- Job: lid of a classroom robot's open tray. Pupils should see the boards through it.
- Datum: middle of the tray's nose, outer face. Sizes in mm, across (plus is the robot's left) / back.
- Tray inside: 99 wide, from 1.5 to 128.5 back; both front corners are cut at 45°, 15 each way on the outside.
- Rests on four M3 pillars at ±35.5 / 15.5 and ±35.5 / 121.
- Carries two spoiler posts (M3) at ±21 / 121, and a servo's mounting plate below by M3 screws at ±21 / 15.5.
- The servo's body, 12.2 × 23, comes up through it, centred at 0 / 18.9.
- A socket for jumper wires, 25.4 × 2.54, comes up at 14.5 / 40.5.
- A four-wire lead with a 10.2 × 2.54 plug passes at −13 / 40.5.
- Load: a hand, 10 N, anywhere. Indoors.
- Quantity: 1,500 a year.

A flat lid with many openings suits laser cutting, and frosted acrylic lets the boards show dimly while it hides fingerprints and solder. I use 3 mm sheet.

With 10 N in the middle of the 105.5 mm between pillar rows, the bending moment is 264 N mm. The full width of 98.2 mm has a section modulus of 147 mm³, so the stress is 1.8 MPa and the sag about 0.4 mm.

The outline follows the tray's inside with 0.4 mm of play, and its corners are rounded at 2 mm. Screw holes are 3.4 mm, so four pillars that stand slightly off still line up.

The servo's opening is 13.2 × 24, 0.5 mm clear on each side, because the plate below locates the servo. The jumper socket gets a slot of 27 × 4. The lead's slot is 11 × 4.5, so that the plug comes up through it when the deck goes on.

The model, in CadQuery:

```python
"""Deck."""

import math
import cadquery as cq

sides = (1, -1)
m3_hole = 3.4
sheet = 1.5
tray_w = 102
tray_l = 130
slant = 15
acrylic = 3
deck_play, deck_front_y, deck_rear_y, pillar_x, post_x = 0.4, 15.5, 121, 35.5, 21
deck_pillars = [(s * pillar_x, y) for y in (deck_front_y, deck_rear_y) for s in sides]
posts = [(s * post_x, deck_rear_y) for s in sides]
hangers = [(s * post_x, deck_front_y) for s in sides]
lead_slot = (11, 4.5)  # passes the four-wire lead's plug
pan_y = 13.5
servo_w = 12.2
servo_l = 23
servo_mid = (servo_l - servo_w) / 2
pin_pitch = 2.54
second_row = 40.5
sonar_socket = (-13, second_row)
expansion_socket = (14.5, second_row)
expansion_ways = 10


def tray_corners(inset=0.0):
    """The tray's plan, anticlockwise from the right end of the nose, so far inside its outer faces."""
    x, cut = tray_w / 2 - inset, inset * math.tan(math.radians(22.5))
    nose = tray_w / 2 - slant - cut
    return [(-nose, inset), (nose, inset), (x, slant + cut), (x, tray_l - inset), (-x, tray_l - inset), (-x, slant + cut)]


def window(centre, width, length, radius):
    """A round-cornered block, as thick as the deck, to cut an opening with."""
    return cq.Workplane("XY").center(*centre).rect(width, length).extrude(acrylic).edges("|Z").fillet(radius)


deck = (
    cq.Workplane("XY")
    .polyline(tray_corners(sheet + deck_play))
    .close()
    .extrude(acrylic)
    .edges("|Z")
    .fillet(2)
    .faces(">Z")
    .workplane(origin=(0, 0, 0))
    .pushPoints(deck_pillars + posts + hangers)
    .hole(m3_hole)
    .cut(window((0, pan_y + servo_mid), servo_w + 1, servo_l + 1, 1))
    .cut(window(expansion_socket, expansion_ways * pin_pitch + 1.6, 4, 1))
    .cut(window(sonar_socket, *lead_slot, 1.5))
)

result = deck
```
